Sixteen filter cartridges are pressed down on a 4 mm steel deck, 1,394 square inside the cabinet walls. It needs ribs underneath, running front to rear.

**Places.** Three ribs, on the centre line and 324 to each side, midway between columns of 214 mm holes; the nearest hole edges are 55 from a rib's middle. A fourth goes under a lighter deck above, where two cross ribs 50 high butt against its flanks.

**Load.** Allow 700 N a cartridge: 450 from its clamp and 250 for its weight with oil. The worst rib gets four loads of 750 N, at 150 and 450 in front of and behind the centre. Reckon with support at the walls, 697 from the centre.

**Room.** From 5 mm below the deck, flanges reach in from the front and rear walls to 647 from the centre. Stay within 120 below the deck, above a door opening.

Oily air all round. 240 pieces a year, one size for all.

A flat bar on edge does this job: 80 high, 6 thick and 1,280 long, sawn from S235, welded under the deck and powder coated with it. It needs no holes and no bends.

The height comes from bending. Four loads of 750 N between the walls give 1,500 x 697 - 750 x (450 + 150) = 596 N m at the middle. The bar alone has 6 x 80² / 6 = 6,400 mm³, so it sees 93 N/mm², without counting the deck. At 50 high, again on its own, it would have 2,500 mm³ and reach 238, past the yield of 235.

The ends stop 640 from the centre. This leaves 7 mm to the flanges, which the rib would otherwise hit when the modules are stacked. At 6 mm thick it stays far from the cartridge holes.

Under the upper deck, the 80 mm flank gives the 50 mm cross ribs a full face to weld to.

The model, in OpenSCAD:

```openscad
// Deck rib. z = 0 is its lower edge; the deck lies on its top, at z = rib_h.

$fn = 96;

// under the decks
rib_h = 80;
rib_t = 6;
rib_l = 1280;

translate([-rib_t / 2, -rib_l / 2, 0])
    cube([rib_t, rib_l, rib_h]);
```
